We need the base that ties a sheet-loading robot to a concrete floor, 120 a year. Take the robot's turning axis at floor level as datum. The arm can point any way and tilts the base with 4.1 kN m; machine and sheet weigh 650 kg.

Welded on top, all centred on the axis: a hoop of Ø360 outside, a drum of Ø520 outside, and four ribs 12 mm thick on the diagonals, from the drum out to radius 370. The pad is 700 mm square.

Also on top:
- two lead clamps at 135° and 225°, each with M6 screws at radii 192 and 232
- a sheet shield on M5 spacers at radius 240, at 75°, 165° and 255°
- an M6 earth screw at (70, -190)

Indoor workshop with oily metal dust. Fitters handle the part by its edges.

The tilt has to reach the floor in every direction, so the anchors go as far out as the plate allows. I make it 610 mm square and 20 mm thick, plasma-cut from S235, which welds to the hoop, drum and ribs.

Four Ø22 holes for M20 stand at ±277, beyond the rib ends. Four Ø18 holes for M16 stand on the axes at radius 284, outside the drum. Even with no help from dead weight, two corner anchors see 4,100 / (2 × 0.582) = 3.5 kN each. If one side anchor took everything, 4,100 / 0.589 = 7 kN would act 24 mm from the drum. Over a 60 mm strip that is 7,000 × 24 / 4,000 mm³ = 42 MPa.

The clamp, earth and spacer holes are tapped right through. The corners have a 25 mm radius, and the outer edges and anchor mouths are broken 0.5 mm for the hands.

The part in CadQuery (millimetres):

```python
"""Floor plate."""

import math
import cadquery as cq


def sin(angle):
    return math.sin(math.radians(angle))


def cos(angle):
    return math.cos(math.radians(angle))


def polar(r, angle, about=(0, 0)):
    return (about[0] + r * cos(angle), about[1] + r * sin(angle))


def bolt_circle(d, count, start=0, about=(0, 0)):
    return [polar(d / 2, start + k * 360 / count, about) for k in range(count)]


def grid(xs, ys):
    return [(x, y) for x in xs for y in ys]


def both(v, about=0):
    return (about - v, about + v)


EDGE_BREAK = 0.5  # on the cut edges that lie open to the hand
FLOOR_W, FLOOR_T, FLOOR_R = 610, 20, 25
CORNER_ANCHORS, CORNER_ANCHOR_D = grid(both(277), both(277)), 22  # M20 anchors
SIDE_ANCHORS, SIDE_ANCHOR_D = bolt_circle(568, 4), 18  # M16 anchors
EARTH_AT = (70, -190)
BAND_R = 212
BAND_CLAMPS = (225, 135)
CLAMP_HOLES = both(20)
CLAMP_SCREWS = [polar(BAND_R + u, a) for a in BAND_CLAMPS for u in CLAMP_HOLES]
SHIELD_SCREWS = bolt_circle(480, 4, 75)[:3]

result = (
    cq.Workplane("XY")
    .box(FLOOR_W, FLOOR_W, FLOOR_T, centered=(True, True, False))
    .edges("|Z")
    .fillet(FLOOR_R)
    .faces("<Z or >Z")
    .edges()
    .chamfer(EDGE_BREAK)
    .faces(">Z")
    .workplane(origin=(0, 0, FLOOR_T))
    .pushPoints(CORNER_ANCHORS)
    .cskHole(CORNER_ANCHOR_D, CORNER_ANCHOR_D + 2 * EDGE_BREAK, 90)
    .pushPoints(SIDE_ANCHORS)
    .cskHole(SIDE_ANCHOR_D, SIDE_ANCHOR_D + 2 * EDGE_BREAK, 90)
    .pushPoints([EARTH_AT, *CLAMP_SCREWS])
    .hole(6)
    .pushPoints(SHIELD_SCREWS)
    .hole(5)
)
```
